- Datum: the rear face of a servo motor's rear bracket, z = 0, rearward positive. Angles counter-clockwise from the right, seen from the rear.
- The sleeve plugs the bracket's 82 H7 bore, through which the rotor is fitted first. It carries the rear bearing and an encoder.
- Bracket: four M4 threads on a 91 circle from 22.5 degrees.
- Bearing: 20 x 47 x 14, at z = -18 to -4, 250 N across. Its outer ring must slide lengthwise. A wave washer behind it, 2 mm high when fitted, pushes it forward with 130 N.
- Encoder: sits at z = 6 on a 36 mm pilot 3 mm long, with four M4 screws on a 91 circle from 67.5 degrees.
- An 18 mm shaft end passes through.
- A grommet lip, 8.4 across and 1.5 high, stands on the bracket at radius 47, at the top.
- Cap around it: 104 clear.
- Yearly need: 10,000.

Bearing, encoder and bracket must share one axis, so I put all three registers on one part and turn them in one chucking. The blank is die-cast in A380, with walls of about 4.5 mm and a flange 6 mm thick and 100 mm across.

The spigot is 81.97 mm, a close fit in the bracket, and only 5 mm long. The bearing seat is 47.02 mm: 0.02 of play lets the outer ring slide under the wave washer. A shoulder at z = -2 leaves the washer its 2 mm. The rear bore is 36 H7 for the encoder's pilot and clears the shaft end.

One 91 mm circle carries both sets of screws, 45 degrees apart. The four for the bracket pass through 4.5 mm holes, and the four for the encoder have M4 threads through the flange. A notch in the rim goes round the grommet.

The part in FreeCAD (millimetres):

```python
"""Bearing sleeve. Z is counted from the motor's front flange: the bracket's rear face, the brief's z = 0, is at 224 here."""

import FreeCAD as App
import Part
from FreeCAD import Vector
from math import cos, radians, sin, tan

STOCK = 0.5  # on the machined faces of the castings
LEAD_IN = 0.5
REAR_END = 224
CORE_DRAFT = 2
REAR_WALL = 5
SLEEVE_SPIGOT, SLEEVE_D, SLEEVE_T, SLEEVE_WALL = 82, 100, 6, 4.5
SLEEVE_END, SLEEVE_FRONT = REAR_END + SLEEVE_T, 204
SLEEVE_CIRCLE, SLEEVE_ANGLE, CODER_ANGLE = 91, 22.5, 67.5
REAR_BEARING, REAR_BEARING_Z = (20, 47, 14), 206  # 6204
REAR_BEARING_END = REAR_BEARING_Z + REAR_BEARING[2]
WAVE_ROOM = 2
SLIP, SPIGOT_PLAY = 0.02, 0.03  # play of the floating bearing; of the sleeve's spigot
M4_CLEAR = 4.5
GROMMET_R = 47
GROMMET_LIP = 8.4
CODER_PILOT_D = 36


def polar(radius, degrees):
    return radius * cos(radians(degrees)), radius * sin(radians(degrees))


def ring_of(circle, start, count=4):
    """Evenly spaced places on a circle of that diameter."""
    return [polar(circle / 2, start + 360 / count * k) for k in range(count)]


def section(*corners):
    """A half section from (radius, z) corners, to be revolved about Z; a third number rounds that corner."""
    points = [Vector(c[0], 0, c[1]) for c in corners]
    bends = []
    for i, corner in enumerate(corners):
        point = points[i]
        if len(corner) == 2:
            bends.append((point, point, point))
            continue
        radius = corner[2]
        before = (points[i - 1] - point).normalize()
        after = (points[(i + 1) % len(points)] - point).normalize()
        half = before.getAngle(after) / 2
        inward = (before + after).normalize()
        reach = radius / tan(half)
        bends.append((point + before * reach, point + inward * (radius / sin(half) - radius), point + after * reach))
    edges = []
    for i, corner in enumerate(corners):
        start, middle, end = bends[i]
        edges.append(Part.LineSegment(bends[i - 1][2], start).toShape())
        if len(corner) == 3:
            edges.append(Part.Arc(start, middle, end).toShape())
    return Part.Face(Part.Wire(edges))


def revolve(face):
    return face.revolve(Vector(0, 0, 0), Vector(0, 0, 1), 360)


def slot(y1, y2, radius, z):
    """A slot along Y between two centres."""
    return Part.Wire([
        Part.Arc(Vector(-radius, y1, z), Vector(0, y1 - radius, z), Vector(radius, y1, z)).toShape(),
        Part.LineSegment(Vector(radius, y1, z), Vector(radius, y2, z)).toShape(),
        Part.Arc(Vector(radius, y2, z), Vector(0, y2 + radius, z), Vector(-radius, y2, z)).toShape(),
        Part.LineSegment(Vector(-radius, y2, z), Vector(-radius, y1, z)).toShape(),
    ])


def cast_bearing_sleeve():
    """The die casting, parted at the flange's front face"""
    rim, spigot, bearing, bore = SLEEVE_D / 2, SLEEVE_SPIGOT / 2, REAR_BEARING[1] / 2, CODER_PILOT_D / 2
    seat, back, nose, lip = REAR_END - STOCK, SLEEVE_END + STOCK, SLEEVE_FRONT - STOCK, REAR_END - REAR_WALL
    shoulder = REAR_BEARING_END + WAVE_ROOM - STOCK
    return revolve(section(
        (bore - 0.8, back), (rim + 0.4, back), (rim + 0.7, seat), (spigot + 0.7, seat, 0.8), (spigot + 0.4, lip),
        (spigot - SLEEVE_WALL + 0.5, lip, 1), (spigot - SLEEVE_WALL, REAR_END + 1, 1.5), (bearing + SLEEVE_WALL + 0.7, REAR_END + 1, 1.5),
        (bearing + SLEEVE_WALL, nose), (bearing - 0.3, nose), (bearing - 0.9, shoulder, 0.8), (bore - 0.4, shoulder)))


def grommet_notch():
    # Notch for the grommet's lip
    seat, back = REAR_END - STOCK, SLEEVE_END + STOCK
    radius = (GROMMET_LIP + 1.6) / 2
    narrowing = (back - seat) * tan(radians(CORE_DRAFT))
    y1, y2 = GROMMET_R, GROMMET_R + GROMMET_LIP
    return Part.makeLoft([slot(y1, y2, radius, back), slot(y1, y2, radius - narrowing, seat)], True, True)


def sleeve_outside():
    spigot, lip = (SLEEVE_SPIGOT - SPIGOT_PLAY) / 2, REAR_END - REAR_WALL
    return [(spigot - LEAD_IN, lip), (spigot, lip + LEAD_IN), (spigot, REAR_END), (SLEEVE_D / 2, REAR_END)]


def sleeve_bore():
    bearing, bore, shoulder = (REAR_BEARING[1] + SLIP) / 2, CODER_PILOT_D / 2, REAR_BEARING_END + WAVE_ROOM
    return [(bearing + LEAD_IN, SLEEVE_FRONT), (bearing, SLEEVE_FRONT + LEAD_IN), (bearing, shoulder), (bore, shoulder),
            (bore, SLEEVE_END - LEAD_IN), (bore + LEAD_IN, SLEEVE_END)]


outside = sleeve_outside()
machined = revolve(section(*sleeve_bore()[::-1], (outside[0][0], SLEEVE_FRONT), *outside, (SLEEVE_D / 2, SLEEVE_END)))
sleeve = cast_bearing_sleeve().common(machined).cut(grommet_notch())
for diameter, angle in ((M4_CLEAR, SLEEVE_ANGLE), (4, CODER_ANGLE)):
    for x, y in ring_of(SLEEVE_CIRCLE, angle):
        sleeve = sleeve.cut(Part.makeCylinder(diameter / 2, SLEEVE_T + 2, Vector(x, y, REAR_END - 1)))

result = sleeve.removeSplitter()
Part.show(result)
```
